Stair sensors under a robot vacuum cleaner each have an infrared lamp and a receiver, in separate black chambers. We need the piece that keeps dust out of one chamber and lets the light through. There are six in a cleaner, so 300,000 a year.

Measure x from the middle of the sensor and z up from the chamber's ledge. The chamber runs from x 0.7 to 15.75 and y ±5.55 at its top, z 8, with 4.25 corners at its far end, and narrows by about 0.1 a side toward the ledge. At the top, each long side has a notch for the mark of the window's gate: x 5 to 8.5, out to y ±6 and 1.6 deep. The ledge surrounds an opening of 13 x 9. A flat circuit board, 10.2 wide, lies over both chambers at z 8. Its one screw is 19.5 from the sensor's middle, beyond the end of one chamber. The lamp or receiver hangs from it at x 4.6, and needs 6 mm of free depth. Mopped floors, grit and the odd knock from below. The line has no time for glue or screws here.

With no glue or screws allowed, the board itself has to hold the window. So I make it a cup nearly as high as the chamber is deep, 7.9 mm in 8: its floor rests on the ledge and its rim lies just under the board, which keeps it in once screwed down.

The full 8 mm leaves nothing for scatter. With 0.05 mm either way on cup and chamber, such a cup can stand 0.1 mm proud. Next to the screw it then tips the board up by about 0.5 mm at the other end, and the second window comes loose. So the rim stays 0.1 mm below the board. The window is captive rather than clamped, with 0 to 0.2 mm of play.

The cup is 14.75 x 10.8 mm at the rim, about 0.15 mm clear of the chamber all round, and tapers by 0.7° to leave the mould. It overlaps the ledge by 0.8 mm, enough to stop dust. Floor and walls are both 1.2 mm, so it cools evenly and the floor stays flat in the light's path. At 7.9 mm high, that leaves 6.7 mm of depth for the lamp or receiver, even with the cup pushed up against the board.

Clear polycarbonate passes infrared and takes knocks that would crack acrylic. The shape is open upward with no undercut, so a plain two-part mould makes it. The gate goes on a long side just under the rim, where the chamber's notch has room for a mark up to 0.6 mm proud.

The model, in CadQuery:

```python
"""Cliff window. Here z is measured from the floor under the cleaner: the chamber's ledge is at 18.4, the board at 26.4."""

import cadquery as cq

DRAFT = 0.7
CLIFF_L = 31
CLIFF_W = 10.6
CLIFF_Z = (18.4, 26.4)
CLIFF_WALL = 1.4


def cliff_chamber(grow=0):
    """Half of a cliff sensor: the receiver's, or turned round the sender's."""
    x0 = CLIFF_WALL / 2 + 0.25 - grow
    x1 = CLIFF_L / 2 + grow
    return (
        cq.Sketch()
        .push([((x0 + x1) / 2, 0)])
        .rect(x1 - x0, CLIFF_W + 2 * grow)
        .reset()
        .vertices(">X")
        .fillet(4 + grow)
        .reset()
    )


def make_cliff_window():
    rim = CLIFF_Z[1] - 0.1  # below the board, so that a tall cup can't tip it
    down = cq.Plane(origin=(0, 0, rim), xDir=(1, 0, 0), normal=(0, 0, -1))
    window = cq.Workplane(down).placeSketch(cliff_chamber(0.1)).extrude(rim - CLIFF_Z[0], taper=DRAFT)
    pocket = cq.Workplane(down).placeSketch(cliff_chamber(-1.1)).extrude(rim - (CLIFF_Z[0] + 1.2), taper=DRAFT)
    return window.cut(pocket)


result = make_cliff_window()
```
